This piece joins the two legs of a 180 kg patient hoist and carries its mast. Take its centre as datum, 83 mm above the floor.

- Legs turn on upright 16 mm pins at 290 mm to each side. A leg is 30 wide and 68 high at the pivot, and runs on behind it. Its pivot boss with bushes is 79 high.
- Each front end swings outward 14.5 degrees from straight ahead. The piece must stop the leg just beyond both ends of that swing.
- The mast's socket is a U, 51 wide outside and open to the rear, leaning back 13 degrees. Its front face is 8.8 ahead of the datum at 40 above it. It must be held over the piece's full height.

The load pitches forward with 1.16 kN·m, half into each leg, plus 1.77 kN downward; allow 1.5 times for proof. Keep 30 mm off the floor. Wet cleaning; 3,000 a year.

Each half carries 0.58 kN·m in twist, so a closed section is right. I take stock S355 box tube, 90 high, 50 wide and 5 thick. Twist gives 0.58 × 10⁶ / (2 × 3,825 × 5) = 15 MPa.

Both ends are milled into forks. The 80 mm inside height takes the 79 mm boss with 1 mm of play. The pin holes take the leg's moment as a couple 85 mm apart: 6.8 kN each, or 85 MPa on a 5 mm wall. The fork slots are 74 high, so 3 mm lips of the side walls remain and stiffen the tongues.

The slots end at different places. The front wall stops 0.7 mm from the straight leg. The rear wall is cut further in, because the tail swings inward, and it stops the open leg.

A notch 51.3 wide, open at the back, lets the socket run right down and be welded to all the walls. The ends are rounded. Powder coat goes on after welding.

The model, in CadQuery:

```python
"""Cross member."""

import math
import cadquery as cq


def cos(angle):
    return math.cos(math.radians(angle))


def tan(angle):
    return math.tan(math.radians(angle))


CROSS_TUBE = dict(w=50, h=90, wall=5, r=7)
LEG_TUBE = dict(w=30, h=60, wall=2, r=3.5)
MAST_TUBE = dict(w=50, h=40, wall=4, r=5)
PLATE = 5
PIVOT_D = 16
WELD_GAP = 0.3
BASE_Z, LEG_Y = 83, 290
SPREAD = 14.5  # swing of each leg
CROSS_BACK, CROSS_TOP = -CROSS_TUBE["w"] / 2, BASE_Z + CROSS_TUBE["h"] / 2
FORK_GAP = 74
FORK_R = 9
STOP_GAP = 0.7
SHUT_STOP = LEG_Y - LEG_TUBE["w"] / 2 - STOP_GAP
OPEN_STOP = LEG_Y - LEG_TUBE["w"] / 2 / cos(SPREAD) + CROSS_BACK * tan(SPREAD) - STOP_GAP
HINGE = cq.Vector(-69, 0, 324)
LEAN = 13
MAST_FACE = MAST_TUBE["w"] / 2
SOCKET_IN = 41
SOCKET_WEB = MAST_FACE + 0.6
SOCKET_SIDE = SOCKET_IN / 2 + PLATE
NOTCH_W = 2 * SOCKET_SIDE + WELD_GAP
NOTCH_FRONT = HINGE.x + (SOCKET_WEB + PLATE) / cos(LEAN) + (HINGE.z - CROSS_TOP + CROSS_TUBE["wall"]) * tan(LEAN)


def box_tube(length, w, h, wall, r):
    outer = cq.Workplane("XY").box(w, length, h).edges("|Y").fillet(r)
    inner = cq.Workplane("XY").box(w - 2 * wall, length, h - 2 * wall).edges("|Y").fillet(r - wall)
    return outer.cut(inner)


rounded_ends = (
    cq.Workplane("XY", origin=(0, 0, -CROSS_TUBE["h"]))
    .slot2D(2 * LEG_Y + CROSS_TUBE["w"], CROSS_TUBE["w"], 90)
    .extrude(2 * CROSS_TUBE["h"])
)
piece = box_tube(2 * (LEG_Y + 30), **CROSS_TUBE).intersect(rounded_ends)

for stop, way in ((SHUT_STOP, 1), (OPEN_STOP, -1)):  # what is left of the walls stiffens the tongues
    fork = (
        cq.Workplane("YZ")
        .pushPoints([(-stop - 40, 0), (stop + 40, 0)])
        .rect(80, FORK_GAP)
        .extrude(way * CROSS_TUBE["w"])
        .edges("|X")
        .fillet(FORK_R)
    )
    piece = piece.cut(fork)

piece = (
    piece.faces(">Z")
    .workplane(origin=(0, 0, 0))
    .pushPoints([(0, -LEG_Y), (0, LEG_Y)])
    .hole(PIVOT_D)
)

notch = (
    cq.Workplane("XY")
    .box(80, NOTCH_W, 2 * CROSS_TUBE["h"])
    .edges("|Z")
    .fillet(FORK_R)
    .translate((NOTCH_FRONT - 40, 0, 0))
)

result = piece.cut(notch)
```
